- Keeps grease in and mud out of a steering ball joint. Heights are from the ball's centre.
- Housing end: a groove 23.4 mm across from 2 to 5.8 mm, below a 25 mm rim that reaches 7.8 mm.
- Stud end: a 12 mm stem from 12.5 to 15.5 mm, then a 14.5 mm collar with a 1 mm radius beneath it. The boot is pushed on over the collar.
- The stud spins freely inside the boot and tilts up to 21°.
- Two spring wire rings clamp it: 26.0 mm inside, centred at 4.6 mm, and 13.8 mm inside, centred at 13.9 mm.
- Free room: 40 mm across.
- Hosing, mud, sun and lithium grease.
- 100,000 a year.

Chloroprene stands up to both weather and grease. The boot is compression moulded between two halves on a mandrel, so no flash line crosses the sealing bores.

Both bores are 0.7 mm undersize, 22.7 mm on the groove and 11.3 mm on the stem, so they seal before the rings add their squeeze. The ring seats are moulded 26.3 and 14.1 mm across. Stretched on the groove and the stem they grow to about 26.9 and 14.7 mm, about 0.45 mm a side more than the rings' insides. The rings are springs, so they open for most of that and the wire sinks in for the rest.

Between them the wall is 1.2 mm and bulges to 33 mm, which gives slack rubber to fold on one side and open on the other. Beside the large ring it thins to 0.7 mm, where it passes the lower edge of the housing's rim, so look there first for cracks. The mandrel's 30.6 mm bulge has to come out through the 22.7 mm bore, a stretch of 35%. Going over the collar takes 28%.

The top lip ends under the collar, with its inner corner rounded to match the stem's radius. From about 12° of tilt the rubber has to fold, and its life there needs a test.

CAD program (CadQuery, mm):

```python
"""Boot."""

import cadquery as cq

CUP_D = 30
BOOT_SEAT = 2
GROOVE_D = 23.4
GROOVE_W = 3.8
BOSS_D = 25
SWELL_D = 12
COLLAR_Z = 15.5
COLLAR_R = 1
BULGE_D, BULGE_LOW, BULGE_HIGH, BULGE_R, BOOT_TOP_D = 33, 6.6, 12.2, 3.2, 16
BEAD_R, FOLD_R = 0.5, 0.3
BOOT_WALL, BOOT_GRIP, HOLLOW_FOOT, HOLLOW_LOW, HOLLOW_HIGH = 1.2, 0.35, 6.8, 7.5, 11.1
RING_BITE = 0.15
LARGE_RING_D, LARGE_RING_Z, LARGE_WIRE, LARGE_GROOVE = 26.8, 4.6, 0.8, 2.2
SMALL_RING_D, SMALL_RING_Z, SMALL_WIRE, SMALL_GROOVE = 14.4, 13.9, 0.6, 1.7


def section(*corners):
    """A sketch for the XZ plane through corners (x, z), or (x, z, radius) where they are rounded."""
    points = [c[:2] for c in corners]
    sketch = cq.Sketch().polygon(points + points[:1])
    for x, z, radius in [c for c in corners if len(c) == 3]:
        sketch.reset().vertices(cq.selectors.NearestToPointSelector((x, z, 0))).fillet(radius)
    return sketch.reset()


def boot_outside():
    """From the housing up: bead, waist for the large ring, bulge, throat for the small ring, and lip."""
    waist, throat = (LARGE_RING_D - LARGE_WIRE) / 2 + RING_BITE, (SMALL_RING_D - SMALL_WIRE) / 2 + RING_BITE
    bead, bulge, lip, wide, narrow = CUP_D / 2, BULGE_D / 2, BOOT_TOP_D / 2, LARGE_GROOVE / 2, SMALL_GROOVE / 2
    return [
        (bead, BOOT_SEAT, BEAD_R), (bead, LARGE_RING_Z - wide, BEAD_R),
        (waist, LARGE_RING_Z - wide, FOLD_R), (waist, LARGE_RING_Z + wide, FOLD_R),
        (bulge, BULGE_LOW, BULGE_R), (bulge, BULGE_HIGH, BULGE_R),
        (throat, SMALL_RING_Z - narrow, FOLD_R), (throat, SMALL_RING_Z + narrow, FOLD_R),
        (lip, SMALL_RING_Z + narrow, FOLD_R), (lip, COLLAR_Z, FOLD_R),
    ]


def boot_inside():
    """The boot's bores are smaller than the stem and the groove"""
    stem, groove, ledge = SWELL_D / 2 - BOOT_GRIP, GROOVE_D / 2 - BOOT_GRIP, BOOT_SEAT + GROOVE_W
    bulge, radius = BULGE_D / 2 - BOOT_WALL, BULGE_R - BOOT_WALL
    return [
        (stem, COLLAR_Z, COLLAR_R), (stem, SMALL_RING_Z - SMALL_GROOVE / 2 - BOOT_WALL, BEAD_R),
        (bulge, HOLLOW_HIGH, radius), (bulge, HOLLOW_LOW, radius),
        (BOSS_D / 2, HOLLOW_FOOT), (BOSS_D / 2, ledge), (groove, ledge, FOLD_R), (groove, BOOT_SEAT),
    ]


boot = (
    cq.Workplane("XZ")
    .placeSketch(section(*boot_outside(), *boot_inside()))
    .revolve(360, (0, 0, 0), (0, 1, 0))
)

result = boot
```
